A washing drone carries its spray lance on a pivot under the body. This part joins the lance's tube to that pivot and sets its angle: level, 15° up or 15° down.

From the pivot, with y aft, z up and left at -x, as seen from the nozzle, lance level:
- Pivot: M5 bolt across a fork 21 mm wide. A 0.5 mm friction washer goes on each side.
- Tube: 16 mm carbon, axis at z = -20, rear end at y = 26, to be bonded in.
- The body's flat underside is at z = 11.
- A sprung 5 mm pin in the left cheek stands 42 mm from the pivot, 21° below the aft direction. It reaches 7 mm into the fork's gap and draws back by 5 mm.
- Stops are needed at both ends.
- In the lowest setting the nozzle nearly touches the ground, so the lance must be free to rise by some 5°.
- Loads: 4 N m from the lance's weight; 124 N of jet push, 40 mm below the pivot.
- Wet; 200 a year.

Weight and jet both turn the nose down: 4 + 124 × 0.04 = 9 N m, or about 214 N on the index pin. Milled 6061 carries that easily and comes in one piece with accurate holes.

The body is 20 mm wide, which with the washers fills the fork. Its belly is round about the tube's seat, 38 mm deep and 16.1 mm wide, so the bond is long.

Behind the tube the body thins to an 8 mm tail on the left, which is the index plate. It has 5.1 mm holes for level and up. The hole for down is a slot 5° long, so the lance can ride up on the ground and fall back.

Drawn back, the pin still reaches 1.5 mm into the part. A groove 2 mm deep joins the holes, and its end stops the lance at 15° up. The roof slopes by 15° to either side of the pivot; its rear slope lies flat on the body's underside at 15° down.

The model, in build123d:

```python
"""Boom socket. Its tail is the index plate. Its rear roof lies on the underside of the drone's body when the lance points down, and the groove's end on the pin when it points up."""

from math import cos, radians, sin, tan
from typing import NamedTuple
from build123d import *

BOX_Z = 354
FLOOR_T = 3
BOOM_D = 16
BOOM_Z = 320
BOOM_REAR = -99
PITCH_Y, PITCH_Z, PITCH_STEP = -125, 340, 15
INDEX_R = 42
INDEX_ANGLE = -21
INDEX_HOLE = 5.1
INDEX_GROOVE = 2
RIDE_UP = 5
COARSE = {2.5: 0.45, 3: 0.5, 4: 0.7, 5: 0.8, 6: 1, 8: 1.25}
AFT = (0, 1, 0)
RIGHT = (1, 0, 0)


class Bore(NamedTuple):
    """A hole from its mouth inward. A tapped one has its thread's size and length; depth is then the tap drill's."""
    at: tuple
    along: tuple
    d: float
    depth: float
    thread: float = 0
    through: bool = True
    reamed: bool = False


def rod(at, along, d, length, mode=Mode.ADD):
    add(Solid.make_cylinder(d / 2, length, Plane(at, z_dir=along)), mode=mode)


def block(x, y, z, mode=Mode.ADD):
    add(Solid.make_box(x[1] - x[0], y[1] - y[0], z[1] - z[0], Plane((x[0], y[0], z[0]))), mode=mode)


def drill(bores):
    for b in bores:
        if b.thread:
            rod(b.at, b.along, b.d, b.thread, Mode.SUBTRACT)
        rod(b.at, b.along, round(b.d - COARSE[b.d], 1) if b.thread else b.d, b.depth, Mode.SUBTRACT)


def turn(profile, axis=Axis.Z, mode=Mode.ADD):
    """Revolves a closed list of (radius, place along the axis)."""
    out = Vector(0, 0, 1) if abs(axis.direction.X) > 0.5 else Vector(1, 0, 0)
    revolve(Face(Wire.make_polygon([axis.position + out * r + axis.direction * h for r, h in profile])), axis, mode=mode)


def outline(points):
    Polygon(*points, align=None) if sum(a[0] * b[1] - b[0] * a[1] for a, b in zip(points, points[1:] + points[:1])) > 0 else Polygon(*points[::-1], align=None)


def near(sketch, *points):
    return [sketch.vertices().sort_by_distance(p)[0] for p in points]


def polar(r, angle):
    return r * cos(radians(angle)), r * sin(radians(angle))


YOKE_TOP_Z = BOX_Z - FLOOR_T - PITCH_Z
BOOM_DROP, BOOM_SOCKET_W, BOOM_SOCKET_END, TAIL_START, TAIL_T = BOOM_Z - PITCH_Z, 20, (-12, 47), 28, 8
INDEX_ANGLES = [INDEX_ANGLE + k * PITCH_STEP for k in (-1, 0, 1)]  # nose down, level and nose up
BOOM_SOCKET_HOLES = [Bore((-BOOM_SOCKET_W / 2, 0, 0), RIGHT, 5.1, BOOM_SOCKET_W)] + [Bore((-BOOM_SOCKET_W / 2, *polar(INDEX_R, a)), RIGHT, INDEX_HOLE, TAIL_T) for a in INDEX_ANGLES[1:]]


def index_arc(first, last):
    return Edge.make_three_point_arc(*(polar(INDEX_R, a) for a in (first, (first + last) / 2, last)))


(front, rear), r, (low, _, high) = BOOM_SOCKET_END, BOOM_SOCKET_W / 2, INDEX_ANGLES
roof = lambda y: YOKE_TOP_Z / cos(radians(PITCH_STEP)) - abs(y) * tan(radians(PITCH_STEP))
with BuildPart() as socket:
    with BuildSketch(Plane.YZ) as side:
        outline([(front, BOOM_DROP), (rear, BOOM_DROP), (rear, roof(rear)), (0, roof(0)), (front, roof(front))])
        fillet(near(side, (0, roof(0))), YOKE_TOP_Z + 4)
    extrude(amount=r, both=True)
    rod((0, front, BOOM_DROP), AFT, BOOM_SOCKET_W, rear - front)
    with BuildSketch(Plane.YZ):
        Circle(2 * rear)
        Circle(rear, mode=Mode.SUBTRACT)
    extrude(amount=r, both=True, mode=Mode.SUBTRACT)
    block((TAIL_T - r, r), (TAIL_START, rear), (2 * BOOM_DROP, YOKE_TOP_Z), Mode.SUBTRACT)
    for last, depth in ((high, INDEX_GROOVE), (low + RIDE_UP, TAIL_T)):
        with BuildSketch(Plane.YZ.offset(-r)):
            SlotArc(index_arc(low, last), INDEX_HOLE)
        extrude(amount=depth, mode=Mode.SUBTRACT)
    turn([(0, front), (BOOM_D / 2 + 0.45, front), (BOOM_D / 2 + 0.05, front + 0.4), (BOOM_D / 2 + 0.05, BOOM_REAR - PITCH_Y), (0, BOOM_REAR - PITCH_Y)], Axis((0, 0, BOOM_DROP), AFT), Mode.SUBTRACT)
    drill(BOOM_SOCKET_HOLES)

result = socket.part
```
